Each side brush of a robot vacuum cleaner is driven by a small gearbox, and this is its lower half. One design must serve both sides. Datum: the brush's axis and the case's underside, with x toward the motor. A vertical 7 mm output shaft at x 0 carries a 48-tooth gear, 24.7 mm across, with its underside at z 2.6. Two compound gears turn on fixed pins, 2 x 18 mm, at x 15 and 26.5; their undersides lie at z 2.6 and 7.6. The motor stands on the lid at x 38, its pinion's lower end at z 12.4, and the pinion must not creep out of mesh.

The lid lies at z 17.5 and is held by 2.2 x 9.5 mm screws at (13, ±17) through its 2 mm plate. The chassis offers a 10.7 mm hole, 2 mm deep, round the shaft, and screw bosses that end at z 2.5 at (30, ±20), for 2.9 mm screws. The brush may jam at 0.15 N m, amid hair and dust. Yearly need: 100,000.

The pins, the shaft and the lid must stay in line under load, so I choose PBT with 30 % glass, which is stiff and hardly swells in damp air. All shafts lie on one line, and the case is symmetrical about it, so the same part fits left and right.

The shell is a long oval with a 1.8 mm floor and walls from 1.6 mm at the rim to about 2.1 mm at the foot. The output turns directly in a 7.2 mm bore, 4.5 mm long. That bore runs through a 10.5 mm spigot, which also centres the case in the chassis. A jam puts 0.15 / 0.012 = 12.5 N on the output gear's teeth, which this bore shares with the lid; that is little for 7 x 4.5 mm.

The pins are pressed into bosses that end 0.1 mm under their gears. A 3 mm post stands 0.5 mm below the pinion and stops any creep. Two ears, 2.5 mm thick, take the chassis screws; at 36 mm from the axis, a jam loads each with about 2 N.

It is injection moulded with a straight pull, and gated on the spigot. Under each ear the lower half of the mould forms the wall too. A wall that went on widening there, by 0.04 mm from z 2.5 down to the foot, would catch that half, so under the ears it leans 1° the other way, which takes 0.1 mm off its foot.

The part in CadQuery (millimetres):

```python
"""Brush case."""

import cadquery as cq

WALL = 2.5
DRAFT = 0.6
THIN_COVE = 0.9
LIGHT_PRESS = 0.02
LEAD_IN = 0.3  # chamfer at the mouth of a bore
PILOT_S = 1.8
CLEAR_S = 2.4
BOSS_S = 5
CLEAR_L = 3.2
PINION_TEETH = 12
MODULE = 0.5
PINION_W = 5
PIN_D = 2
HUB_ROOF_Z = 15
BRUSH_TEETH = (34, 34, 48)  # 32.1 : 1
BRUSH_CASE_R = 15.2
BRUSH_CASE_Z = 17
BRUSH_CASE_H = 17.5
BRUSH_EARS, BRUSH_LID_SCREWS = [(30, 20), (30, -20)], [(13, 17), (13, -17)]
BRUSH_EAR_Z, BRUSH_GEAR_Z = 2.5, 2.6


def level(z):
    return cq.Workplane("XY", origin=(0, 0, z))


def bores(d, centres, z0, z1, lead=LEAD_IN):
    """Holes with a lead-in at z1."""
    r = d / 2
    profile = [(0, z0), (r, z0), (r, z1 - lead), (r + lead, z1), (0, z1)]
    tool = cq.Workplane("XZ").polyline(profile).close().revolve(360, (0, 0, 0), (0, 1, 0)).val()
    return cq.Workplane("XY").pushPoints(centres).eachpoint(lambda loc: tool.moved(loc), combine=False)


def centres(count, module=MODULE):
    return module * (count + PINION_TEETH) / 2


BRUSH_LOW_AT = centres(BRUSH_TEETH[2])
BRUSH_HIGH_AT = BRUSH_LOW_AT + centres(BRUSH_TEETH[1])
BRUSH_MOTOR_AT = BRUSH_HIGH_AT + centres(BRUSH_TEETH[0])
BRUSH_PINS = [(BRUSH_LOW_AT, 0), (BRUSH_HIGH_AT, 0)]
BRUSH_SHAFT_D = 7


def brush_case_outline(r, z):
    length = BRUSH_MOTOR_AT - 2
    return level(z).center(length / 2, 0).slot2D(length + 2 * r, 2 * r)


case = brush_case_outline(BRUSH_CASE_R + 0.3, 0).extrude(BRUSH_CASE_H, taper=1)
case = case.union(level(0).pushPoints(BRUSH_LID_SCREWS).circle((BOSS_S + 0.6) / 2).extrude(BRUSH_CASE_H, taper=1))
case = case.union(
    level(BRUSH_EAR_Z)
    .pushPoints([(x, 0.85 * y) for x, y in BRUSH_EARS])
    .slot2D(0.3 * BRUSH_EARS[0][1] + 7.4, 7.4, 90)
    .extrude(WALL, taper=DRAFT)
)
case = case.union(level(0).circle(10.5 / 2).extrude(HUB_ROOF_Z - BRUSH_CASE_Z))  # spigot and bearing
case = case.cut(
    brush_case_outline(BRUSH_CASE_R - 1.6, BRUSH_CASE_H)
    .extrude(1.8 - BRUSH_CASE_H, taper=1)
    .faces("<Z")
    .edges()
    .fillet(THIN_COVE)
)

floor = level(1.8)
case = case.union(floor.circle(10 / 2).extrude(BRUSH_GEAR_Z - 0.1 - 1.8))
case = case.union(floor.pushPoints(BRUSH_PINS[:1]).circle(4.4 / 2).extrude(BRUSH_GEAR_Z - 0.1 - 1.8))
case = case.union(floor.pushPoints(BRUSH_PINS[1:]).circle(4.4 / 2).extrude(BRUSH_GEAR_Z + PINION_W - 0.1 - 1.8, taper=DRAFT))
case = case.union(
    floor.pushPoints([(BRUSH_MOTOR_AT, 0)]).circle(3 / 2).extrude(BRUSH_GEAR_Z + 2 * PINION_W - 0.7 - 1.8, taper=DRAFT)
)  # keeps the pinion in mesh, should it creep

# the ears' tops along the wall, and the feet of the two tall posts
ear_top = BRUSH_EAR_Z + WALL
case = case.edges(
    cq.selectors.BoxSelector((29, -16, ear_top - 0.05), (31, 16, ear_top + 0.05))
    + cq.selectors.BoxSelector((BRUSH_HIGH_AT - 1, -1, 1.75), (BRUSH_MOTOR_AT + 1, 1, 1.85))
).fillet(THIN_COVE)

case = case.cut(bores(BRUSH_SHAFT_D + 0.2, [(0, 0)], -3, BRUSH_GEAR_Z - 0.1))
for k, pin in enumerate(BRUSH_PINS):
    case = case.cut(bores(PIN_D - LIGHT_PRESS, [pin], 0.6, BRUSH_GEAR_Z + k * PINION_W - 0.1))

# under the ears the wall leans the other way, to leave the lower half of the mould
for x, y in BRUSH_EARS:
    wall = BRUSH_CASE_R + 0.2
    side = 1 if y > 0 else -1
    case = case.cut(
        level(0).center(x, side * (wall + abs(y)) / 2).rect(8, abs(y) - wall).extrude(BRUSH_EAR_Z, taper=1)
    )

case = case.cut(level(0).pushPoints(BRUSH_EARS).circle(CLEAR_L / 2).extrude(10))
case = case.cut(bores(PILOT_S, BRUSH_LID_SCREWS, 0, BRUSH_CASE_H))
case = case.cut(level(0).pushPoints(BRUSH_LID_SCREWS).circle(CLEAR_S / 2).extrude(BRUSH_CASE_H - 7.8, taper=DRAFT))

result = case
```
